- Lifts one corner of a racing quadcopter. This one turns anticlockwise seen from above.
- Target: 14.5 N at 30,000 rpm, from a motor that gives 0.18 N m at peak.
- Mounting: an M5 stud, 5 mm across, stands 15.5 mm above a flat seat 10.5 mm across. The lock nut takes 6.5 mm of it, with a flange of 9.6 mm.
- Room: the craft's body stands 67 mm from the axis at blade height, and the rotor leans toward it by about 1 mm under load. The next propeller's axis is 142.6 mm away.
- The motor's rim, 29 mm across, turns 6 mm below the seat.
- It hits grass and gates, and is replaced often: 2,000 a year.

The body limits the radius to less than 66 mm. I take 64 mm, which also leaves 14.6 mm to the next disc. Three blades with about 80 mm of pitch should give the 14.5 N for about 0.17 N m. A thrust stand has to confirm it.

Polycarbonate bends in a strike where a brittle plastic would snap, and moulding suits a twisted blade needed by the thousand.

At full speed a blade of about 1 g, centred 30 mm out, pulls with 0.001 x 3,142² x 0.03 = 300 N. So the blade thickens from 1 mm near the tip to more than 3 mm where it enters the hub. Its sections rise about 1 in 40 outward, so that this pull counters the bending from lift. Edges stay 0.7 mm thick, so that they fill and survive grass.

The hub is 13.5 mm across and 7 mm high, with a 5.05 mm bore. Three pockets between the blades thin its walls for even cooling.

CAD program (CadQuery, mm):

```python
"""Propeller CCW."""

import math
import cadquery as cq

HUB_D, HUB_H, PROP_BORE = 13.5, 7, 5.05  # the standard hub of 5-inch propellers
HUB_FLOOR, HUB_POCKET_W, HUB_POCKET_ARC = 1.3, 1.5, 28
BLADES = 3
BLADE_EDGE = 0.7  # thickness at the edges
BLADE_ROWS = [(3, 5.3, 5.5, -5.3, 1.1, 4.0), (6.5, 5.1, 5.8, -5.7, 1.0, 3.2), (11, 5.3, 6.1, -6.6, 0.9, 2.3), (18, 5.9, 6.4, -8.2, 0.8, 1.7), (27, 5.7, 6.6, -8.7, 1.2, 1.4),
              (36, 5.0, 6.5, -8.8, 1.8, 1.25), (45, 4.3, 6.2, -7.9, 2.7, 1.1), (53, 3.7, 6.0, -6.4, 3.6, 1.05), (59, 3.2, 5.7, -4.4, 4.2, 1.0),
              (62.5, 2.8, 5.65, -2.4, 4.65, 1.0), (64, 2.2, 5.6, -0.8, 5.0, 1.0)]
CAMBER = 0.04


def blade_line(row, side):
    """Points (y, z) across the blade at one radius, from the leading edge back: its upper (1) or lower (-1) face, or its mean line (0)."""
    _, y0, z0, y1, z1, thick = row
    chord = math.hypot(y1 - y0, z1 - z0)
    steep = chord / (y0 - y1)
    points = []
    for u in (0, 0.1, 0.3, 0.5, 0.75, 1):
        swell = math.sin(math.pi * u ** 0.7)
        half = (BLADE_EDGE + (thick - BLADE_EDGE) * swell) / 2 * steep
        points.append((y0 + (y1 - y0) * u, z0 + (z1 - z0) * u + 4 * CAMBER * chord * u * (1 - u) + side * half))
    return points


def blade_section(row):
    upper, lower = blade_line(row, 1), blade_line(row, -1)
    return (
        cq.Workplane("YZ", origin=(row[0], 0, 0))
        .spline(upper)
        .lineTo(*lower[-1])
        .spline(lower[-2::-1], includeCurrent=True)
        .close()
        .val()
    )


def polar(radius, angle):
    """The point (x, y) at a radius and an angle in degrees."""
    return radius * math.cos(math.radians(angle)), radius * math.sin(math.radians(angle))


def make_ccw_propeller():
    blade = cq.Workplane(obj=cq.Solid.makeLoft([blade_section(row) for row in BLADE_ROWS]))
    r, bore = HUB_D / 2, PROP_BORE / 2
    propeller = (
        cq.Workplane("XZ")
        .polyline([(bore, 0), (r, 0), (r - 0.15, HUB_H), (bore + 0.1, HUB_H)])
        .close()
        .revolve(360, (0, 0), (0, 1))
    )
    for i in range(BLADES):
        propeller = propeller.union(blade.rotate((0, 0, 0), (0, 0, 1), i * 360 / BLADES))

    # the hub is cored between the blades
    middle, end = (r + bore) / 2, HUB_POCKET_ARC / 2
    inner, outer = middle - HUB_POCKET_W / 2, middle + HUB_POCKET_W / 2
    pocket = (
        cq.Workplane("XY", origin=(0, 0, HUB_H))
        .moveTo(*polar(outer, -end))
        .threePointArc(polar(outer, 0), polar(outer, end))
        .tangentArcPoint(polar(inner, end), relative=False)
        .threePointArc(polar(inner, 0), polar(inner, -end))
        .tangentArcPoint(polar(outer, -end), relative=False)
        .close()
        .extrude(HUB_FLOOR - HUB_H, taper=1)
    )
    for i in range(BLADES):
        propeller = propeller.cut(pocket.rotate((0, 0, 0), (0, 0, 1), (180 + i * 360) / BLADES))
    return propeller


result = make_ccw_propeller()
```
